This piece cools one face of a disc thyristor and is also its live terminal: 320 W and 785 A pass through it, in 40 °C air at 6 m/s, and its base may run 66 K above the air. The disc's 47 mm pole is clamped on it with 21 kN and centred by a 3 x 8 mm spring pin that must stand 1.5 mm proud; a second such pin stands 3.5 mm proud on the back, on the same axis. Two insulating tubes of 18 mm pass through, 60 mm either side of that axis along the air, and clamp parts up to 33.5 mm wide and 155 mm long lie on the back along this line. A conductor bolts to one end with two M8 screws 35 mm apart, and M8 square nuts (DIN 557) must slide along the sides. Room is 205 mm wide, 200 mm long and 77 mm high; 4,000 are needed a year.

The part needs much surface, good conduction and one constant section, so it is extruded in 6063-T6, sawn to 180 mm, drilled and milled. At 4,000 a year the die pays.

A base 70 wide and 16.5 thick carries the current: 785 / ((70 − 19) × 16.5) = 0.93 A/mm² at a tube hole. Sloping wings carry fins on both sides. The eighteen fins have about 0.21 m² of flank; at an estimated 30 W/m²K and 85% effect that is 0.19 K/W, or 61 K.

The middle fins stand 38 mm apart at the root, which leaves the clamp its lane. The tube holes are 19 mm, countersunk on the pad side to lead the tubes in. The pin holes are 6.5 deep in the pad and 4.5 in the back, so each pin driven to the floor stands at its right height. Each wing tip has a T-slot, 15 x 7.6 with an 8.6 mouth. The pad is milled last and stays bare for contact.

The model, in CadQuery:

```python
"""Heat sink. The pad stays bare, flat within 0.03 and Ra 1.6; it gets a film of contact paste"""

import cadquery as cq

SINK_W, SINK_H = 184, 68
SINK_L = 180  # the disc sits in the middle
PAD_W, PAD_STEP, BASE_T = 70, 5, 16.5
WING_ROOT_X, WING_OUT, WING_IN = 34.5, (70, 43), (65, 44.5)
GROOVE_Z, GROOVE_WALL = 54.5, 4.5
SLOT_W, SLOT_DEPTH, SLOT_MOUTH, SLOT_WALL = 15, 7.6, 8.6, 3.5  # T-slot for a DIN 557 M8 square nut
FINS = [  # root, tip, thickness at the root
    ((20.5, BASE_T), (20.5, 65), 3), ((33, BASE_T), (33, 67), 3.5),
    ((45, 26.3), (45.5, 67), 3.5), ((55.5, 35.8), (56, 67), 3.5),
    ((46.5, 17.5), (46.5, PAD_STEP), 2.5), ((52.5, 24), (58.5, PAD_STEP), 2.5),
    ((56.5, 28.5), (77.5, PAD_STEP), 3), ((60.5, 33), (91, 22.5), 3), ((66.5, 39.3), (SINK_W / 2, 37), 3)]
FIN_TIP, FIN_NECK, FIN_SUNK, ROOT_R, CORNER_R = 1.8, 4, 2, 1, 0.4
SERRATION_PITCH, SERRATION_DEPTH = 1, 0.12
TERMINAL_D, TERMINAL_DRILL, TERMINAL_PITCH, TERMINAL_Z = 8, 6.8, 35, 8.5  # ISO metric M8, for the power conductor
TERMINAL_THREAD, TERMINAL_DEPTH = 16, 21
SINK_HOLE = 19
LEAD_IN = 0.75  # leads the sink over the insulating tubes
PIN_D = 3
PIN_L = 8
PIN_OUT, PIN_BACK_OUT = 1.5, 3.5  # on the pad and in the channel; each pin is driven to its hole's floor
BOLT_PITCH = 120
UNDERSIDE = cq.Plane(origin=(0, 0, 0), xDir=(-1, 0, 0), normal=(0, 0, -1))


def fin(root, tip, thickness):
    """A tapered fin with a round tip, and the V grooves of its two flanks."""
    way = cq.Vector(tip[0] - root[0], 0, tip[1] - root[1])
    end = way.Length - FIN_TIP / 2
    place = cq.Plane(origin=(root[0], SINK_L / 2, root[1]), xDir=way, normal=(0, -1, 0))
    taper = (thickness - FIN_TIP) / 2 / end
    backs = [i * SERRATION_PITCH / 2 for i in range(2 * int((end - FIN_NECK) / SERRATION_PITCH) + 1)]
    teeth = [(end - b, FIN_TIP / 2 + b * taper - i % 2 * SERRATION_DEPTH) for i, b in enumerate(backs)]
    flank = [*teeth, (-FIN_SUNK, thickness / 2 + FIN_SUNK * taper)]
    return (
        cq.Workplane(place)
        .polyline([*flank, *[(u, -v) for u, v in flank[::-1]]])
        .threePointArc((way.Length, 0), flank[0])
        .close()
        .extrude(SINK_L)
    )


def sink_profile(pad_stock=0):
    """The extruded profile; pad_stock is what the mill takes off the pad."""
    side, slot_z = SINK_W / 2, SINK_H - SLOT_WALL - SLOT_W / 2
    back, top = side - SLOT_DEPTH - 2 * SLOT_WALL, SINK_H - SLOT_W - 2 * SLOT_WALL
    lip, floor = side - SLOT_WALL, side - SLOT_WALL - SLOT_DEPTH
    half = (
        cq.Workplane("XZ", origin=(0, SINK_L / 2, 0))
        .polyline([
            (0, -pad_stock), (PAD_W / 2, -pad_stock), (PAD_W / 2, PAD_STEP), WING_OUT, (WING_OUT[0], GROOVE_Z),
            (back, GROOVE_Z), (back, top), (side, top),
            (side, slot_z - SLOT_MOUTH / 2), (lip, slot_z - SLOT_MOUTH / 2),
            (lip, slot_z - SLOT_W / 2), (floor, slot_z - SLOT_W / 2),
            (floor, slot_z + SLOT_W / 2), (lip, slot_z + SLOT_W / 2),
            (lip, slot_z + SLOT_MOUTH / 2), (side, slot_z + SLOT_MOUTH / 2),
            (side, SINK_H), (back, SINK_H),
            (back, GROOVE_Z + GROOVE_WALL), (WING_IN[0], GROOVE_Z + GROOVE_WALL), WING_IN,
            (WING_ROOT_X, BASE_T), (0, BASE_T)])
        .close()
        .extrude(SINK_L)
    )
    half = half.edges("|Y").filter(lambda e: e.Center().z > BASE_T + 1).fillet(CORNER_R)
    for f in FINS:
        half = half.union(fin(*f))
    corners = half.edges("|Y").vals()
    roots = []
    for (x, z), _, _ in FINS:
        roots += sorted(corners, key=lambda e: (e.Center() - cq.Vector(x, 0, z)).Length)[:2]
    return half.newObject(roots).fillet(ROOT_R).mirror("YZ", union=True)


sink = (
    sink_profile()
    .copyWorkplane(cq.Workplane(UNDERSIDE))
    .pushPoints([(0, 0)])
    .hole(PIN_D, PIN_L - PIN_OUT)
    .copyWorkplane(cq.Workplane(UNDERSIDE))
    .pushPoints([(0, -BOLT_PITCH / 2), (0, BOLT_PITCH / 2)])
    .cskHole(SINK_HOLE, SINK_HOLE + 2 * LEAD_IN, 90)
    .copyWorkplane(cq.Workplane("XY", origin=(0, 0, BASE_T)))
    .pushPoints([(0, 0)])
    .hole(PIN_D, PIN_L - PIN_BACK_OUT)
    .copyWorkplane(cq.Workplane("XZ", origin=(0, -SINK_L / 2, TERMINAL_Z)))
    .pushPoints([(-TERMINAL_PITCH / 2, 0), (TERMINAL_PITCH / 2, 0)])
    .cboreHole(TERMINAL_DRILL, TERMINAL_D, TERMINAL_THREAD, TERMINAL_DEPTH)
)

result = sink
```
